The right wing of a small gliding aircraft ends in an open shell. It needs an upturned tip that closes the wing and reduces the loss round its end.

Datum: the panel's end face, at the leading edge and flat underside.

- Panel section: 194 mm chord, 21 mm thick, flat below, with a 0.8 mm skin.
- Inside, the first 25 mm inboard are free, up to a spar end 44 mm behind the leading edge. From 147 mm behind the leading edge, only 19 mm are free.
- The tip must rise at least 120 mm above the underside and reach no more than 150 mm outboard.
- The surface runs on from the panel without a step.
- Side load: 4 N, 70 mm up, at 20 m/s.
- Outdoors, 0 to 35 °C; low mass matters most.

Three are wanted each year.

A sharp corner between wing and winglet would disturb the flow, so the section runs 20 mm straight on, turns through a 48 mm radius to 83°, and continues as a blade. The tip stands about 134 mm up and 79 mm out. Chord falls from 194 to 110 mm and thickness from 21 to 5.5 mm, while the leading edge sweeps back 157 mm.

The load makes 4 × 70 = 280 N mm at the root, which a closed shell carries easily, so the skin is only about 0.85 mm. A 12 mm spigot with 1.8 mm walls is bonded inside the panel, with 0.2 mm for glue. It stops at 70% of the chord.

A hollow, doubly curved shell without a mould points to sintered PA12. Loose powder has to get out, so the root wall has a slot 93 x 11 mm that opens through the spigot. The joint hides it.

The part in CadQuery (millimetres):

```python
"""Winglet right."""

from math import cos, radians, sin
import cadquery as cq

SLIP = 0.2  # room a side in printed slip joints and bond lines
CHORD = 194
WING_T = 21
EDGE_T = 1
SKIN = 0.8
FOIL_UPPER = [(0, 0.29), (0, 0.64), (0.12, 1.3), (0.46, 1.07), (0.66, 0.69)]  # Bezier points from the nose; straight behind
FOIL_LOWER = [(0, 0.29), (0, 0.08), (0.05, 0), (0.14, 0)]
PANEL_L = 525
BEND_X, BEND_R, CANT = 545, 48, 83
WINGLET_SPIGOT, SPIGOT_WALL = 12, 1.8
BEND_ROWS = [(0, 0, CHORD, WING_T), (20, 4, 190, 20), (40, 18, 178, 17), (60, 39, 162, 13), (CANT, 63, 147, 10)]  # angle, setback, chord, thickness
TIP_RISE, TIP_SETBACK, TIP_CHORD, TIP_T = 93, 157, 110, 5.5


def foil_curves(chord, thick):
    return [cq.Edge.makeBezier([cq.Vector(s * chord, t * thick) for s, t in points]) for points in (FOIL_UPPER, FOIL_LOWER)]


def aerofoil(chord, thick):
    """The section with its nose at x = 0 and its flat underside on y = 0."""
    upper, lower = foil_curves(chord, thick)
    rear = cq.Wire.makePolygon([lower.endPoint(), cq.Vector(chord, 0), cq.Vector(chord, EDGE_T), upper.endPoint()])
    return cq.Wire.assembleEdges([lower, *rear.Edges(), upper])


def upper_skin(y, chord=CHORD, thick=WING_T):
    """The section's thickness over its straight rear part."""
    s, t = FOIL_UPPER[-1]
    return EDGE_T + (t * thick - EDGE_T) * (chord - y) / (chord - s * chord)


def foil_room(chord, thick, wall, start, end):
    """What lies inside the skin, between two shares of the chord."""
    back = end * chord
    sides = []
    for curve, turn in zip(foil_curves(chord, thick), (-1, 1)):
        first = start * chord / curve.Length()
        points = []
        for k in range(15):
            u = first + (1 - first) * (k / 14) ** 2
            along = curve.tangentAt(u)
            points.append(curve.positionAt(u) + cq.Vector(-turn * along.y, turn * along.x) * wall)
        sides.append(cq.Edge.makeSpline(points))
    upper, lower = sides
    front = cq.Edge.makeLine(upper.startPoint(), lower.startPoint())
    rear = cq.Wire.makePolygon(
        [lower.endPoint(), cq.Vector(back, wall), cq.Vector(back, upper_skin(back, chord, thick) - wall), upper.endPoint()]
    )
    return cq.Wire.assembleEdges([lower, *rear.Edges(), upper, front])


def wing_room(wall, end):
    return foil_room(CHORD, WING_T, wall, 0.005, end)


def bend_plane(angle, setback, rise=0):
    """Where a winglet section lies: round the bend by an angle, then on along the blade."""
    a = radians(angle)
    along = cq.Vector(cos(a), 0, sin(a))
    origin = cq.Vector(BEND_X - PANEL_L + BEND_R * sin(a), setback, BEND_R * (1 - cos(a))) + along * rise
    return cq.Plane(origin, xDir=(0, 1, 0), normal=along)


def winglet_room(chord, thick):
    return foil_room(chord, thick, SKIN + 0.05, 0.03, 1 - 0.85 / thick)


def extrude_inboard(section, x, length):
    """A section stood up at x and drawn out towards -x."""
    plane = cq.Plane(origin=(x, 0, 0), xDir=(0, 1, 0), normal=(1, 0, 0))
    face = cq.Face.makeFromWires(section.moved(cq.Location(plane)))
    return cq.Solid.extrudeLinear(face, cq.Vector(-length, 0, 0))


def winglet_solids(section, short):
    """The straight root, the bend and the blade."""
    root_x = BEND_X - PANEL_L
    bend = [section(chord, thick).moved(cq.Location(bend_plane(angle, setback))) for angle, setback, chord, thick in BEND_ROWS]
    tip = section(TIP_CHORD, TIP_T).moved(cq.Location(bend_plane(CANT, TIP_SETBACK - short, TIP_RISE - short)))
    return [
        extrude_inboard(section(CHORD, WING_T), root_x, root_x - short / 2),
        cq.Solid.makeLoft(bend),
        cq.Solid.makeLoft([bend[-1], tip]),
    ]


def make_winglet_left():
    root, bend, blade = winglet_solids(aerofoil, 0)
    winglet = cq.Workplane(obj=root).union(bend).union(blade)
    for room in winglet_solids(winglet_room, 3):
        winglet = winglet.cut(room)

    spigot = extrude_inboard(wing_room(SKIN + SLIP, 0.7), 1, WINGLET_SPIGOT + 1)  # bonded into the panel
    bore = extrude_inboard(foil_room(CHORD, WING_T, SKIN + SLIP + SPIGOT_WALL, 0.03, 0.69), 0, WINGLET_SPIGOT)
    slot = cq.Workplane("YZ").center(0.35 * CHORD, 9.5).slot2D(0.48 * CHORD, 11).extrude(3)
    return winglet.union(spigot).cut(bore).cut(slot)


result = make_winglet_left().mirror("YZ")
```
